A solar inverter has two terminal bars of one design, one for protective earth and one for neutral, which makes 40,000 a year. Measured from the bar's middle, M6 screws hold it at x ±46, either flat on a steel plate with nuts pressed in or on two tapped insulators 16 mm in diameter, and there is room for 59 mm to each end and 10 mm to each side. Each bar takes four wires under M6 × 10 screws with spring washers 14 mm across and 1.5 thick, whose tips must not reach the plate; on the neutral bar one of the four places holds a copper link 20 mm wide instead, and up to 100 A may flow from place to place, in a sealed case outdoors.

Four threads and two plain holes in a straight bar need no tool of their own. I saw it from 15 × 10 brass flat, 110 long, then drill, tap and nickel-plate it. C360 cuts cleanly, which matters with 160,000 threads a year.

- **Thickness 10:** with only its washer under the head, a screw goes in 10 − 1.5 = 8.5 mm and stops 1.5 mm above the plate. An 8 mm bar would let it touch.
- **Pitch 18:** half the link and half a washer take 10 + 7 = 17 mm, so the link clears the next washer by 1 mm.
- **Current:** beside a thread (15 − 6) × 10 = 90 mm² remain, and 100 A means 1.1 A/mm².
- **Feet:** plain 6.6 mm holes suit both mountings, because the thread is in the plate's nut or in the insulator.

The part in FreeCAD (millimetres):

```python
"""Earth bar. Also the neutral bar."""

import FreeCAD as App
import Part
from FreeCAD import Vector

CLEAR = {3: 3.4, 4: 4.5, 5: 5.5, 6: 6.6, 8: 9, 10: 11}  # ISO 273 medium


def grid(xs, ys):
    return [(x, y) for y in ys for x in xs]


def row(middle, pitch, count):
    return [middle + pitch * (k - (count - 1) / 2) for k in range(count)]


EARTH_BAR, BAR_FEET, BAR_WAYS = (110, 15, 10), grid(row(0, 92, 2), [0]), grid(row(0, 18, 4), [0])


def drill(shape, points, d, top, depth):
    holes = [Part.makeCylinder(d / 2, depth, Vector(x, y, top - depth)) for x, y in points]
    return shape.cut(holes)


bar = Part.makeBox(*EARTH_BAR, Vector(-EARTH_BAR[0] / 2, -EARTH_BAR[1] / 2, 0))
bar = drill(bar, BAR_FEET, CLEAR[6], EARTH_BAR[2], EARTH_BAR[2])
bar = drill(bar, BAR_WAYS, 6, EARTH_BAR[2], EARTH_BAR[2])

result = bar
Part.show(result)
```
